Where a camera tilts on its yoke, one side of the joint needs a rubbing layer that keeps the camera where a hand leaves it. The yoke's flat cheek and the aluminium bracket that turns against it are 1.5 mm apart, round a 10 mm pivot; the bracket's own bearing seat takes up the first 6 mm of radius, and a groove in the yoke begins at 15.5 mm. Springs press the joint together with 585 N, about 1 N m of the camera's moment is left to hold, and the joint is dry. A year's need is 150.

The disc must hold without sticking and without grease. Phenolic laminate does that against aluminium, and comes as 1.5 mm sheet, which just fills the gap, so it is cut flat and needs no other work. The bore is 10.3 mm, to go over the pivot without rubbing on it. I make the outside 28 mm, which stops 1.5 mm short of the groove, so that no edge hangs over it. The rubbing ring then runs from 6 to 14 mm radius. Its pressure is 585 N over 503 mm2, or 1.2 MPa, and its mean radius 10.5 mm. With a friction of 0.2 this face alone holds 1.2 N m.

The part in CadQuery (millimetres):

```python
"""Camera friction disc."""

import cadquery as cq

DISC_T = 1.5
CAMERA_DISC = 28
TILT_PIVOT_D = 10
bore = TILT_PIVOT_D + 0.3
outside = CAMERA_DISC
length = DISC_T

result = cq.Workplane("XY").circle(outside / 2).circle(bore / 2).extrude(length)
```
